- Job: spread heat from power chips. The user bonds it whole to a 100 mm device wafer, or cuts it into tiles that go between chip and cooler.
- Conductivity: 100 W/m K or more.
- Device wafer: its middle 94 mm carries chips and must be backed by a flat, polished face.
- Chuck: round pocket, 102 mm across, without a key.
- Package: made for tiles 0.5 mm thick.
- Cleaning: hot acid, then alkaline baths.
- Transport: lies between two taut polyurethane films, 0.2 mm thick, which press each face with about 3 N. In a fall it can slide edgewise along them and must not cut them.
- 3,000 a year.

The alkaline bath rules out aluminium nitride, and alumina conducts too little. Sintered silicon carbide ceramic offers about 120 W/m K by the handbook and survives both baths. The reaction-bonded grade will not do, since it holds free silicon, which the alkaline bath dissolves.

The disc is 101 mm across, which leaves 0.5 mm all round in the chuck pocket, and 0.5 mm thick as the packages require. It has no flat or notch, because nothing keys to one. It weighs about 12.5 g.

An oversize disc is ground round, lapped on both faces and polished. A plain disc suits that, since every surface can be reached.

One face has a shallow bevel, 1.5 mm wide and 0.1 mm deep. That face stays flat over 98 mm, still more than the 94 mm that carries chips. Both corners of the rim are rounded to R0.15, so that a sliding wafer pushes the film aside and does not slice it.

The part in CadQuery (millimetres):

```python
"""Wafer."""

import cadquery as cq

WAFER_D, WAFER_T = 101, 0.5
BEVEL_W = 1.5
BEVEL_H, WAFER_EDGE = 0.1, 0.15  # both corners of the rim are rounded


def wafer_section():
    r = WAFER_D / 2
    return (
        cq.Sketch()
        .polygon([(0, 0), (r, 0), (r, WAFER_T - BEVEL_H), (r - BEVEL_W, WAFER_T), (0, WAFER_T), (0, 0)])
        .vertices(">X")
        .fillet(WAFER_EDGE)
        .reset()
    )


wafer = cq.Workplane("XZ").placeSketch(wafer_section()).revolve(360, (0, 0, 0), (0, 1, 0))

result = wafer
```
